The hull of a 35 kg tracked robot is open at the top until its deck goes on, and its two upright side plates need a tie between them. The plates' inner faces are 348 mm apart, and each has a 6.6 mm hole for an M6 screw at both places where a tie is wanted. With the robot lying on its side the two ties share 343 N in compression. The space is dry and closed; four pieces are made a year.

Each tie carries about 172 N end to end, so a plain round rod is enough. It is sawn from 12 mm 6061 bar to 348 mm and tapped M6 at both ends, with no other machining.

The thread settles the diameter: 12 mm leaves 3 mm of wall round an M6. Buckling does not come near. With hinged ends the rod would hold π² x 69,000 x 1,018 / 348² = 5.7 kN, over thirty times the load. The threads are 14 mm deep, more than the 8 mm that an M6 x 12 screw reaches through a 4 mm plate. The square ends bear on the plates and set their distance.

CAD program (build123d, mm):

```python
"""Cross member."""

from functools import cache
from build123d import *

PITCH = {2: 0.4, 2.5: 0.45, 3: 0.5, 4: 0.7, 5: 0.8, 6: 1.0, 8: 1.25}  # ISO metric coarse
CORE = {2: 1.6, 2.5: 2.05, 3: 2.5, 4: 3.3, 5: 4.2, 6: 5.0, 8: 6.8}  # tap drills
HULL_HALF = 174
CROSS_D = 12
CROSS_TAP = 14
DOWN = (Align.CENTER, Align.CENTER, Align.MAX)
OVER = Rot(180, 0, 0)


def bore(d, depth):
    """A hole that goes down from the current places."""
    Cylinder(d / 2, depth, align=DOWN, mode=Mode.SUBTRACT)


def core_depth(m, depth):
    return depth + 2 * PITCH[m]


def tapped(m, depth):
    """A blind thread with its core hole."""
    bore(m, depth)
    bore(CORE[m], core_depth(m, depth))


@cache
def make_cross_member():
    with BuildPart() as member:
        Cylinder(CROSS_D / 2, 2 * HULL_HALF)
        with Locations(Pos(0, 0, HULL_HALF), Pos(0, 0, -HULL_HALF) * OVER):
            tapped(6, CROSS_TAP)
    return member.part


result = make_cross_member()
```
